A cleaning robot's dock empties the robot with a 230 V, 600 W blower, which needs a housing that holds it against an upright wall and leads its exhaust away to the left, with a silencer joined on at the right; 100,000 are needed a year. Measured from the blower's axis at that wall (x right, z up, depth forward), the blower is 88 mm across and 65 deep, and sits in a rubber ring 94 across that fills the depth from 48 to 67.5, with its intake, 38 across, facing forward. Exhaust leaves through a spigot at x -56 to -26, z 13 to 43, and a smaller one at x 46 to 58, z -11 to 11 opens into a closed silencer, both 50 deep; the wall has screw bosses at x ±19, z 51, an intake cover is screwed to the front at radius 52, at 50 and 135 degrees, and the cover's back must be closed down to a chamber roof at about z -55, on which 2.5 mm of soft foam lies from 66 deep forward.

A mains motor runs inside, so I choose flame-retardant ABS. The housing is a round cup of 100 mm, 70 deep, with 2.5 mm walls, open toward the mounting wall. Its bore tapers from 95 to about 94 mm, so the rubber ring goes in easily and is gripped at the end, at the bottom by three ribs, against the front face with its 42 mm intake hole.

Both spigots are channels that are open at the back as well, and the mounting wall closes them. Everything can then be drawn forward off one core, without slides. The larger passage is 26 x 48 mm inside.

A square foot, 62 mm wide, runs down from the round body to z -54 and closes the cover's back: its front edge squeezes the foam on the chamber roof to 1.8 mm. But its hollow opens the bore over the lowest 73 degrees, and alone would leave nearly 4 mm of air under the ring, just where the blower's weight bears down. So three upright ribs stand in the hollow, 14 mm apart, from the front face back to 48 deep, with tips that carry on the bore's curve. They are 1.5 mm thick at the front face, against sink marks, and taper to 1.1 mm. Two ears take the wall screws. Two slim bosses on the rim have 1.7 mm pilot holes, 6 deep, for the cover. Low ribs run along the outside.

The part in FreeCAD (millimetres):

```python
"""Blower housing, drawn where it stands in the dock: the blower's axis lies at x -73, z 344, the mounting wall (the frame) at y 48, and forward is -y."""

import math

import FreeCAD as App
import Part
from FreeCAD import Vector

DRAFT = 0.6
WALL = 2
DOCK_WALL = 2.5
CLEAR = 3.2
SMALL_PILOT = 1.7
FRAME_Y = 48
CHAMBER_Z = (172, 290)
BLOWER_AT, BLOWER_D, BLOWER_FACE = (-73, 344), 100, -22
BLOWER_SCREWS = [(-92, 395), (-54, 395)]
COVER_SCREW_ANGLES, COVER_SCREW_R = (50, 135), 52
NECKS = {"exhaust": (-114, 372, 30, 30), "box": (-21, 344, 12, 22)}
NECK_Y = -2


def polar(r, angle, at=(0, 0)):
    return (at[0] + r * math.cos(math.radians(angle)), at[1] + r * math.sin(math.radians(angle)))


def tan(angle):
    return math.tan(math.radians(angle))


def rect(u0, u1, v0, v1):
    """An outline in x, z. Called with a level y and a growth, it gives its wire."""
    def wire(level, grow=0):
        a, b, c, d = u0 - grow, u1 + grow, v0 - grow, v1 + grow
        return Part.makePolygon([Vector(u, level, v) for u, v in ((a, c), (b, c), (b, d), (a, d), (a, c))])
    return wire


def about(u, v, wide, high):
    return rect(u - wide / 2, u + wide / 2, v - high / 2, v + high / 2)


def belt(p, q, r):
    """The outline of a belt round two circles of radius r, at p and q."""
    def wire(level, grow=0):
        way = math.degrees(math.atan2(q[1] - p[1], q[0] - p[0]))
        spots = [polar(r + grow, way + turn, at) for at, turn in ((p, 90), (p, 180), (p, 270), (q, -90), (q, 0), (q, 90))]
        a, b, c, d, e, f = [Vector(u, level, v) for u, v in spots]
        return Part.Wire([
            Part.Arc(a, b, c).toShape(),
            Part.LineSegment(c, d).toShape(),
            Part.Arc(d, e, f).toShape(),
            Part.LineSegment(f, a).toShape(),
        ])
    return wire


def prism(outline, a, b, grow=0):
    """The outline, from level a to level b, narrowing by the draft."""
    return Part.makeLoft([outline(a, grow), outline(b, grow - abs(b - a) * tan(DRAFT))], True, True)


def disc(u, v, d, a, b, grow=0):
    """A round prism, narrowing by the draft."""
    r = d / 2 + grow
    return Part.makeCone(r, r - abs(b - a) * tan(DRAFT), abs(b - a), Vector(u, a, v), Vector(0, b - a, 0))


def rod(u, v, d, a, b):
    return Part.makeCylinder(d / 2, abs(b - a), Vector(u, a, v), Vector(0, b - a, 0))


def rib(outline, foot, tip):
    """A rib or boss that has this outline at its tip."""
    return prism(outline, foot, tip, grow=abs(tip - foot) * tan(DRAFT))


def wall_boss(at, angle, d):
    """The outline of a boss that runs on into the wall lying toward that angle."""
    return belt(at, polar(6, angle, at), d / 2)


def ears(spots, toward):
    """Screw ears on the rim that lies on the frame."""
    return [Part.Face(belt(s, polar(8, a, s), 4.2)(FRAME_Y)).extrude(Vector(0, -DOCK_WALL, 0)) for s, a in zip(spots, toward)]


def cover_screws():
    return [polar(COVER_SCREW_R, a, BLOWER_AT) for a in COVER_SCREW_ANGLES]


def neck(name, grow=0, longer=0):
    """A spigot, open toward the mounting wall. Shrunk, and longer along x, it is the spigot's passage."""
    x, z, wide, high = NECKS[name]
    return prism(about(x, z, wide + longer, high), FRAME_Y, NECK_Y - grow, grow)


def make_blower_housing():
    x, z = BLOWER_AT
    foot = rect(x - 31, x + 31, CHAMBER_Z[1], z - 20)  # closes the cover's back below the round housing
    body = disc(x, z, BLOWER_D, FRAME_Y, BLOWER_FACE)
    parts = [prism(foot, FRAME_Y, BLOWER_FACE)]
    parts += [rib(wall_boss(s, a + 180, 4.4), FRAME_Y, BLOWER_FACE) for s, a in zip(cover_screws(), COVER_SCREW_ANGLES)]
    parts += [rib(belt(polar(48, a, BLOWER_AT), polar(50, a, BLOWER_AT), 0.6), FRAME_Y, BLOWER_FACE + 8) for a in (20, 35, 90, 150, 210, 225, 315, 330)]
    parts += ears(BLOWER_SCREWS, (-70, -110))
    parts += [neck("exhaust"), neck("box")]
    housing = body.multiFuse(parts).removeSplitter()

    housing = housing.cut(prism(foot, FRAME_Y, BLOWER_FACE + DOCK_WALL, grow=-DOCK_WALL))
    # bear the rubber ring over the foot's hollow; the bore, cut next, shapes their tips
    housing = housing.multiFuse([rib(about(x + u, z - 46, 1.1, 12), BLOWER_FACE + 1, FRAME_Y - 48) for u in (-14, 0, 14)]).removeSplitter()

    bore = disc(x, z, BLOWER_D, FRAME_Y, BLOWER_FACE + DOCK_WALL, grow=-DOCK_WALL)
    bore.rotate(Vector(x, 0, z), Vector(0, 1, 0), 8)  # its seam lies between the ribs
    cuts = [bore]
    cuts += [neck(name, -WALL, 10) for name in ("exhaust", "box")]
    cuts += [rod(x, z, 42, BLOWER_FACE, BLOWER_FACE + 3)]
    cuts += [rod(*s, CLEAR, FRAME_Y, FRAME_Y - 3) for s in BLOWER_SCREWS]
    cuts += [rod(*s, SMALL_PILOT, BLOWER_FACE, BLOWER_FACE + 6) for s in cover_screws()]
    for tool in cuts:
        housing = housing.cut(tool)
    return housing.removeSplitter()


result = make_blower_housing()
Part.show(result)
```
